Rod tips and belts move in and out at the open end of an arm joint, where a sleeve or the other arm could catch. A cover is needed over them, eight a year.

- It hangs on two fixed posts, 5 mm in diameter and 41 mm apart, between side plates whose inner faces are 32 mm apart.
- The moving tips reach 55 mm below the posts' line, within 24 mm across and 21 mm along the posts.
- A disc of 13.8 mm radius turns midway between the posts.
- A fixed bar, 5 mm in diameter, crosses from plate to plate 19 mm below the middle of the posts' line. The plates end 23 mm below that line.
- It goes on from below, after all else is fitted, and comes off by hand without tools.
- It carries no load but a knock, and should weigh little.

A hoop keeps the other arm off: two legs from the posts, joined round the tips. It ends 62.5 mm below the posts with a 3.5 mm wall, so its inside is at 59, 4 mm beyond the furthest tip.

At eight a year I print it in ABS, lying flat so that the layers run round the clips and springing does not peel them apart. At the posts it is 31.6 mm deep, which leaves 0.2 mm to each plate, and it tapers toward the tip.

Each post sits in an open jaw. The inner side has a barb that overlaps the post by 0.35 mm, with a sloped lead-in, so the hoop snaps on and pulls off. I remove the middle 16 mm of each inner jaw; the two fingers left spring more easily than a full-width one. They stay 2.9 mm clear of the disc.

Pockets in the legs and the tip save weight. They are open to the outside, with a floor 1.2 mm thick flush with the hoop's inside. Cut right through, at 9 to 12 mm wide, they would let in cloth or a fingertip.

A bare hoop does not keep a sleeve out. Both its flat faces would be open for 36 mm below the plates, and a fold of cloth could be nipped there between a moving tip and the hoop. So I close each face by a wall 1.2 mm thick, flush with the face, from 24 mm below the posts' line down to the tip. That leaves 2.8 mm to the moving tips and 2.5 mm to the fixed bar. Walls and floors together add about 4 g. The support printed between the walls comes out at their open top. Closed like this, the hoop would hold the water that runs over a joint when its line is flushed, so a 3 mm hole in the tip drains it.

CAD program (build123d, mm):

```python
"""Guard. Hoop round the rod tips. It clips on to the two side spacers, which are the posts, and is pulled off by hand."""

from math import asin, cos, radians, tan
from build123d import *

SIDE_LUG = 20.5
SPACER_D = 5
GUARD_L, GUARD_WALL, GUARD_TIP_W = 62.5, 3.5, 29
GUARD_SKIN, GUARD_SKIN_FROM, GUARD_DRAIN_D = 1.2, 24, 3  # walls that close both faces from just below the plates, and floors of the pockets
CLIP_R, CLIP_OFFSET, CLIP_BARB, CLIP_TOP, CLIP_GAP = 4.25, 0.45, 0.35, 2.4, 16  # its ends clip on to the side spacers; the inner jaws spring
GUARD_H = (31.6, 28.6)                                  # at its bosses and at its tip


def outline(points):
    """A face through (x, y) or (x, y, corner radius)."""
    with BuildSketch(mode=Mode.PRIVATE) as sketch:
        with BuildLine():
            Polyline(*[p[:2] for p in points], close=True)
        make_face()
        for p in points:
            if len(p) > 2 and p[2]:
                fillet(sketch.vertices().sort_by_distance((p[0], p[1], 0))[0], p[2])
    face = sketch.sketch_local.face()
    return face if face.normal_at().Z > 0 else -face


def both_sides(half):
    """The points of a right half, followed by their mirror images."""
    return [*half, *[(-p[0], *p[1:]) for p in half[::-1] if p[0]]]


r, tip = SPACER_D / 2 + 0.05, GUARD_TIP_W / 2
out, barb = SIDE_LUG + CLIP_OFFSET + CLIP_R - 0.4, CLIP_BARB - SPACER_D / 2
rise = r * cos(asin(-barb / r))
mouth = [(r, 0), (r, CLIP_R), (barb - (CLIP_R - rise) * tan(radians(25)), CLIP_R), (barb, rise), (0, 0)]  # with a lead-in over the barb
with BuildPart() as guard:
    with BuildSketch():
        add(outline(both_sides([(out, 0), (tip + 0.8, -GUARD_L, 6)])))
        add(outline(both_sides([(out - GUARD_WALL, 1), (tip + 1.2 - GUARD_WALL, GUARD_WALL - GUARD_L, 3)])), mode=Mode.SUBTRACT)
        for side in (1, -1):
            with Locations((side * (SIDE_LUG + CLIP_OFFSET), 0)):
                Circle(CLIP_R)
            with Locations((side * SIDE_LUG, 0)):
                Circle(r, mode=Mode.SUBTRACT)
            add(outline([(side * (SIDE_LUG + x), y) for x, y in mouth]), mode=Mode.SUBTRACT)
    extrude(amount=GUARD_H[0] / 2, both=True)
    side_view = Plane(origin=(0, 0, 0), x_dir=(0, 0, -1), z_dir=(1, 0, 0))
    with BuildPart(mode=Mode.PRIVATE) as walls:  # from leg to leg, to keep sleeves out; the taper trims their outsides
        extrude(outline(both_sides([(19, -GUARD_SKIN_FROM), (13.5, -60)])), GUARD_H[0] / 2, both=True)
        extrude(side_view * outline(both_sides([(GUARD_H[0] / 2 - GUARD_SKIN, -6), (GUARD_H[1] / 2 - GUARD_SKIN, -GUARD_L - 1)])), 30, both=True, mode=Mode.SUBTRACT)
    add(walls.solids())
    extrude(side_view * outline(both_sides([(GUARD_H[0] / 2, CLIP_TOP), (GUARD_H[0] / 2, -6), (GUARD_H[1] / 2, -GUARD_L - 1)])), 30, both=True, mode=Mode.INTERSECT)
    with BuildPart(mode=Mode.PRIVATE) as pockets:  # in the legs, open to the outside; the second step leaves their floors
        extrude(side_view * outline(both_sides([(5.8, -5, 2.5), (4.4, -53, 4.2)])), 30, both=True)
        extrude(outline(both_sides([(out - GUARD_WALL + GUARD_SKIN, 1), (tip + 1.2 - GUARD_WALL + GUARD_SKIN, GUARD_WALL - GUARD_L)])), 10, both=True, mode=Mode.SUBTRACT)
    add(pockets.solids(), mode=Mode.SUBTRACT)
    Box(2 * SIDE_LUG, 2 * CLIP_R + 2, CLIP_GAP, mode=Mode.SUBTRACT)  # parts each inner jaw into two fingers
    with BuildSketch(Plane.XZ.offset(GUARD_L)):  # pocket in the tip
        SlotOverall(21, 10)
    extrude(amount=GUARD_SKIN - GUARD_WALL, mode=Mode.SUBTRACT)
    with BuildSketch(Plane.XZ.offset(GUARD_L)):  # drain
        Circle(GUARD_DRAIN_D / 2)
    extrude(amount=-GUARD_WALL - 1, mode=Mode.SUBTRACT)

result = guard.part
```
